Design the cylindrical wall of a 50-litre steam chamber. Heights are from the rim of the dished bottom; angles run anticlockwise from the right, seen from above.

- Bottom head: 350 mm bore, joined at height 0.
- Flange: 350 mm bore. The shell enters its socket by 10 mm and meets a shoulder at height 440 mm.
- Pipe sockets pass through the wall, flush inside. Three are 20 mm in diameter: at 340°, height 392 mm, and at 135° and 180°, height 47 mm. One of 28 mm is at 135°, height 392 mm.
- Six small rests for a sieve plate are fixed inside, at height 27 mm.
- Baskets 336 mm wide slide past, so the bore must be smooth.
- Saturated steam at up to 134 °C; the safety valve opens at 0.24 MPa. Every vessel is tested with water.
- Nothing that rusts may touch the load.
- Yearly need: 2,000.

Pressure, steam and a smooth bore are the demands here. A single sheet of 2 mm stainless 304 meets them: laser-cut flat, rolled to a 350 mm bore and TIG-welded along one straight seam.

At the safety valve's setting the hoop stress is 0.24 x 175 / 2 = 21 MPa, about a tenth of 304's yield. That leaves room for the higher stress at the edges of the port holes and at the seam. Along the axis it is half as much.

The four port holes are cut while the sheet is flat, which saves drilling a curved wall. They are small beside the bore, so rolling hardly distorts them. Each is 0.3 mm larger than its socket, a gap of 0.15 mm all round, close enough to weld neatly.

The length of 440 mm brings the upper edge against the flange's shoulder, which sets the vessel's depth without measuring. Pickling after welding takes off the heat tint and the chromium-poor skin beneath it, which could rust; passivating then restores the surface beside the welds.

The part in build123d (millimetres):

```python
"""Shell."""

from math import cos, radians, sin
from build123d import *

DECK_Z = 800
DECK_GAP = 3
BORE, DEPTH, WALL = 350, 550, 2
BOTTOM_H = 88
FLANGE_Z = DECK_Z + DECK_GAP
FLANGE_H = 24
RIM_H = 8
RIM_Z = FLANGE_Z + FLANGE_H + RIM_H
BOTTOM_Z = RIM_Z - DEPTH
SHELL_Z, SHELL_SEAT = BOTTOM_Z + BOTTOM_H, 10
SHELL_H = FLANGE_Z + SHELL_SEAT - SHELL_Z
WELD_GAP = 0.3
SOCKET_D = 20
RELIEF_SOCKET_D = 28
GAUGE_PORT, SENSOR_PORT, EXHAUST_PORT, RELIEF_PORT = (340, 765), (135, 420), (180, 420), (135, 765)  # angle, height above the ground; SHELL_Z is the height of the shell's lower edge
CUT = Mode.SUBTRACT
Z = Vector(0, 0, 1)


def polar(r, angle, z=0):
    return Vector(r * cos(radians(angle)), r * sin(radians(angle)), z)


def rod(d, start, end, mode=Mode.ADD):
    """Adds a cylinder between two points, or between two heights on the z axis."""
    a, b = (Vector(p) if isinstance(p, (tuple, Vector)) else Z * p for p in (start, end))
    add(Solid.make_cylinder(d / 2, (b - a).length, Plane(origin=a, z_dir=b - a)), mode=mode)


def ring(outer, inner, height):
    with BuildPart() as part:
        with BuildSketch():
            Circle(outer / 2)
            Circle(inner / 2, mode=CUT)
        extrude(amount=height)
    return part.part


SHELL_PORTS = [(GAUGE_PORT, SOCKET_D), (SENSOR_PORT, SOCKET_D), (EXHAUST_PORT, SOCKET_D), (RELIEF_PORT, RELIEF_SOCKET_D)]

with BuildPart() as part:
    add(ring(BORE + 2 * WALL, BORE, SHELL_H))
    for (angle, z), d in SHELL_PORTS:
        rod(d + WELD_GAP, z - SHELL_Z, polar(BORE, angle, z - SHELL_Z), CUT)

result = part.part
```
